The rotor core of a ten-pole servo motor is stacked from one repeated piece, in two packs of 27.5 mm.

From the axis outward: the shaft's seat is 45.04, knurled, for a press fit. Ten arc magnets sit on each pack, with an inner radius of 50.05, 31° wide and 4 thick, at a pitch of 36°. They are glued and must keep their places while the glue sets. The flux of neighbouring poles closes through the core.

Each pack is welded along its outside, and tooling pins must hold its angle in stacking and pressing. Low inertia matters, as the motor reverses constantly. Peak torque 57.3 N m, 3,000 rpm. With 110 in a motor and 4,000 motors, count on 440,000 a year.

At 440,000 a year a progressive die pays for itself, and any hole that fits the die costs almost nothing. The sheet is M400-50A, 0.5 thick, so 55 make a pack.

The outside is 100, which leaves 0.05 under the magnets for glue. Ten noses, 4 wide and 1 high, stand between them. The gap there is 5°, or 4.4 mm, so each magnet has about 0.2 of play on either side. The noses are low beside the 4 mm magnets, so they lead little flux astray, and they take the welds.

Ten 15 mm holes on a 34.5 radius remove about 0.74 kg from the core. They lie under the middles of the magnets, where the flux parts to both sides and little runs round the core. Outside them 8 mm of steel remains. Two of them also take the tooling pins. The bore is 45, so the shaft's knurl bites by 0.04.

The part in CadQuery (millimetres):

```python
"""Rotor lamination."""

import cadquery as cq

SHEET = 0.5
CORE_BORE = 45
CORE_D, POLES, LIGHT_D, LIGHT_R, NOSE_H, NOSE_W = 100, 10, 15, 34.5, 1, 4

lamination = (
    cq.Workplane("XY")
    .circle(CORE_D / 2)
    .circle(CORE_BORE / 2)
    .extrude(SHEET)
    .polarArray(CORE_D / 2, 180 / POLES, 360, POLES)
    .rect(2 * NOSE_H, NOSE_W)  # the magnets lie between these noses
    .extrude(SHEET)
    .polarArray(LIGHT_R, 0, 360, POLES)
    .circle(LIGHT_D / 2)
    .cutThruAll()
)

result = lamination
```
